When a tracked carrier drives downhill with a full battery, a resistor on each side burns off the energy. This part carries one resistor in the open air and shields the battery box behind it.

- Datum: midway between two square posts, 40 wide and 416 apart; x along the track, y up.
- Each post has two M6 studs at y ±40, with 7.5 mm flanges at their roots.
- Resistor: 305 x 60 x 30, 1.05 kg, up to 480 W. It sits between the posts, on the side away from the box. Four M4 screws, 320 x 40 apart, 338 mm over its ears.
- Its lead leaves toward -x at y -25 and must pass inward to the box; the plug is 20 mm across.
- The box's wall is 37 mm behind.
- Mud and spray. 400 a year.

Aluminium spreads the heat, and left bright it radiates little toward the box. I use 3 mm 5052, which stands the weather unpainted. At 456 x 120 mm it reaches across both posts. Its two sides come to about 0.11 m², of which some 0.08 m² is open to the air; the window, the resistor and the posts take the rest. How warm the box gets is to be tested.

Between the posts 376 mm are free. The resistor sits 14 mm toward +x, which leaves 5 mm at that end and about 33 mm at the other. There a 30 x 36 mm window lets the plug through, level with the lead.

The stud holes are 8.5 mm, so the plate clears the studs' flanges and lies flat on the posts. The four resistor holes are 5.4 mm for pressed-in M4 nuts, so nobody has to hold a nut behind the plate. They go in from the box's side. Both resistors' leads leave toward the same end of the carrier, so left and right plates take their nuts on opposite faces, 200 of each a year. The laser cuts it all but these four, which are drilled in a jig.

The part in CadQuery (millimetres):

```python
"""Resistor plate. Spreads a brake resistor's heat; it is left bright, and so screens the box from it."""

import cadquery as cq

SQUARE = 40
OBLONG = 60
DECK_Z = 445
DECK_T = 3
RIB_Z = DECK_Z - DECK_T - SQUARE  # underside
CROSS_Y, CROSS_Z = 208, 130  # half the distance between the posts; height above the floor of the tubes that they stand on
CROSS_TOP = CROSS_Z + OBLONG / 2
POST_L = RIB_Z - OBLONG - CROSS_TOP
POST_Z = CROSS_TOP + POST_L / 2
RESISTOR_PORTS = [(s * 195, 226, 16) for s in (-1, 1)]
RESISTOR_EARS = [(u * 160, v * 20) for u in (-1, 1) for v in (-1, 1)]
RESISTOR_AT = (14, RESISTOR_PORTS[0][1] - POST_Z)
SHIELD = (2 * CROSS_Y + SQUARE, 120, 3)
SHIELD_HOLES = [(u * CROSS_Y, v * 40) for u in (-1, 1) for v in (-1, 1)]
SHIELD_HOLE = 8.5
SHIELD_WINDOW, SHIELD_WINDOW_AT = (30, 36, 6), (-172, RESISTOR_AT[1])  # the lead's plug passes here
CLINCH_SHANK = (5.4, 0.9)


def spread(at, points):
    return [(at[0] + x, at[1] + y) for x, y in points]


RESISTOR_SCREWS = spread(RESISTOR_AT, RESISTOR_EARS)

window = (
    cq.Workplane("XY")
    .center(*SHIELD_WINDOW_AT)
    .rect(*SHIELD_WINDOW[:2])
    .extrude(SHIELD[2])
    .edges("|Z")
    .fillet(SHIELD_WINDOW[2])
)
plate = cq.Workplane("XY").rect(*SHIELD[:2]).extrude(SHIELD[2]).edges("|Z").fillet(6).cut(window)
for points, d in ((SHIELD_HOLES, SHIELD_HOLE), (RESISTOR_SCREWS, CLINCH_SHANK[0])):
    plate = plate.faces(">Z").workplane(origin=(0, 0, 0)).pushPoints(points).hole(d)

result = plate
```
